The inner sprocket of a crawler's track turns round the outside of a fixed aluminium drive housing. The housing must not wear, so we want a running surface that our workshop can renew. There are two a vehicle, 24 a year.

Take the shoulder on the housing as zero. From there a land of 145.9 mm diameter runs 30 mm to the housing's end. A cover of 145 mm diameter continues it for 6 mm, up to a fixed plate at 36 mm. The shoulder itself is 150 mm across.

The acetal sprocket has a 152.7 mm bore and sits from 8 to 28 mm. Rubber V-rings, 8 mm wide when fitted, grip the running surface on both sides of it and seal against its faces. At full torque the belt presses the sprocket on with about 630 N, at up to 38 rpm, in sand and sea water.

Acetal with sand in it would soon cut bare aluminium. A separate ring of 316 stainless steel, ground and hard-chromed outside, takes the wear and can be replaced without scrapping the housing.

It is turned from hollow bar, with a 146 mm bore and 152 mm outside. The 3 mm wall needs no strength of its own, because the housing backs it. The 0.1 mm on the bore is room for retaining compound, which also keeps the sea out of the joint between the two metals. A lead in the bore helps it on, and the shoulder stops it.

At 35.7 mm long it carries the sprocket and both V-rings, and stops 0.3 mm short of the plate. Chamfers of 0.5 mm at the outer edges let the V-rings slide on uncut. The sprocket's pressure is only 630 / (152 x 20) = 0.2 MPa.

The part in OpenSCAD (millimetres):

```openscad
// Wear sleeve.

$fn = 360;

POD_D = 146;
WEAR_D = 152;  // the inner sprocket's journal, and its V-rings VL-150
WIPER_W = 8;
SPROCKET_T = 20;

// The half section of a round piece through [diameter, z].
module section(points) {
    polygon([for (p = points) [p[0] / 2, p[1]]]);
}

// The inner sprocket's hard-chromed journal, which can be renewed.
module wear_sleeve() {
    length = SPROCKET_T + 2 * WIPER_W - 0.3;
    rotate_extrude()
        section([
            [POD_D + 1, 0],
            [WEAR_D - 1, 0],
            [WEAR_D, 0.5],
            [WEAR_D, length - 0.5],
            [WEAR_D - 1, length],
            [POD_D, length],
            [POD_D, 0.5]
        ]);
}

wear_sleeve();
```
